Two upright walls, inner faces 242 mm apart, carry the electrics and shells of a mobile robot's cabinet. 200 a year; any wall must fit either side. Heights are from the floor, y rearward from the cabinet's middle.

- Base plate edge, M6: y ±85, ±255 at 160.5. The chassis top is at 148.
- Cross ties, M6: y ±306.5 at 570; 306.5 at 592.
- Shell spacers, M5 studs from outside: y ±260 at 215 and 635.
- Cable clip, M4 screw: y 148 at 412.
- Electrics, M4 screws from outside, at most 4.1 kg a side. Right: 82 (268, 462), 208 (252.5, 387.5), 210 (427, 463), 140 (512, 568), -18 (357, 463). Left: 150 (257, 383), 40 (467, 543), 100 and 155 (477, 533), 230 (492, 518).

Room: hood 633 long inside, roof at 696.5, inside corners 56.5; shells start 8 outside the inner faces. Hands must reach the wiring in the front half.

The wall is a flat sheet with many holes and no bends, so it is laser-cut from S235 and zinc-plated. At 5 mm thick it takes the M5 spacer studs and the clip's M4 screw in threads of its own, with about six turns for M5, and stays inside the 8 mm to the shells.

Left and right units differ, but none of their screws clash. Every wall therefore gets all twenty 4.5 mm holes, and one piece serves both sides. The M6 places are 6.6 mm clearance holes, since the threads lie in the plate and ties.

The outline is 632 × 548 mm, which leaves 0.5 mm to the hood at each end and under its roof; the top corners have a 56 mm radius to follow it. No unit sits in the front upper part, so a 170 × 300 mm window goes there for hands, with 20 mm corners. It also takes out 2 kg.

The model, in CadQuery:

```python
"""Cabinet wall. Both walls carry the holes of all electrics, so that one piece serves either side.

Drawn lying flat: x runs rearward from the cabinet's middle, and y up from the floor."""

import cadquery as cq

CLEAR = {2: 2.4, 2.5: 2.9, 3: 3.4, 4: 4.5, 5: 5.5, 6: 6.6, 8: 9, 10: 11}
CASTOR_H = 96
PAD_T = 12
RAIL_H = 40
RAIL_Z = CASTOR_H + PAD_T + RAIL_H / 2
FRAME_TOP = RAIL_Z + RAIL_H / 2
PLATE_T = 25
CABINET_Y, CABINET_Z = 710, 425
CABINET_DEPTH, CABINET_HEIGHT, CABINET_R = 640, 550, 60
HOOD_T, HOOD_INSET, HOOD_REAR_END = 1.5, 2, 582
HOOD_HALF = CABINET_DEPTH / 2 - HOOD_INSET
HOOD_TOP = CABINET_Z + CABINET_HEIGHT / 2 - HOOD_INSET
INSIDE_HALF = HOOD_HALF - HOOD_T
WALL_T = 5
WALL_BOLT_Y = (-255, -85, 85, 255)
EDGE_Z = FRAME_TOP + PLATE_T / 2
TIE = 20  # square tie bars
TIE_Y = INSIDE_HALF - TIE / 2
HOOD_TIE_Z, PANEL_TIE_Z = HOOD_REAR_END + TIE / 2, HOOD_REAR_END - 2 - TIE / 2
TIES = [(-TIE_Y, PANEL_TIE_Z), (TIE_Y, PANEL_TIE_Z), (TIE_Y, HOOD_TIE_Z)]
SHELL_POSTS = [(a * 260, b * 210) for a in (-1, 1) for b in (-1, 1)]
ELECTRICS = {
    "Motor supply": (1, 792, 365, 105, 218, 63),
    "Logic supply": (1, 918, 320, 97, 159, 38),
    "Shunt regulator": (1, 920, 445, 94, 60, 35),
    "Column controller": (1, 850, 540, 200, 80, 40),
    "Release supply": (1, 692, 410, 70, 130, 70),
    "Control PC": (-1, 860, 320, 200, 150, 60),
    "Safety relay": (-1, 750, 505, 45, 100, 90),
    "Contactor 1": (-1, 810, 505, 45, 80, 70),
    "Contactor 2": (-1, 865, 505, 45, 80, 70),
    "Terminal block": (-1, 940, 505, 80, 50, 40),
}
UNIT_SCREW_INSET = 12
WALL_CLIP_AT = (858, 412)  # holds the trunk cable


def unit_screws(name):
    _, y, z, _, h, _ = ELECTRICS[name]
    return [(y, z + a * (h / 2 - UNIT_SCREW_INSET)) for a in (-1, 1)]


top = HOOD_TOP - HOOD_T - 0.5
# service window
window = (
    cq.Workplane("XY", origin=(-150, 440, 0))
    .rect(170, 300)
    .extrude(WALL_T)
    .edges("|Z")
    .fillet(20)
)
wall = (
    cq.Workplane("XY", origin=(0, (top + FRAME_TOP) / 2, 0))
    .rect(2 * INSIDE_HALF - 1, top - FRAME_TOP)
    .extrude(WALL_T)
    .edges("|Z and >Y")
    .fillet(CABINET_R - 4)
    .cut(window)
)

result = (
    wall.faces(">Z")
    .workplane(origin=(0, 0, 0))
    .pushPoints([*[(y, EDGE_Z) for y in WALL_BOLT_Y], *TIES])
    .hole(CLEAR[6])
    .pushPoints([(y - CABINET_Y, z) for name in ELECTRICS for y, z in unit_screws(name)])
    .hole(CLEAR[4])
    .pushPoints([(y, z + CABINET_Z) for y, z in SHELL_POSTS])
    .hole(5)
    .pushPoints([(WALL_CLIP_AT[0] - CABINET_Y, WALL_CLIP_AT[1])])
    .hole(4)
)
```
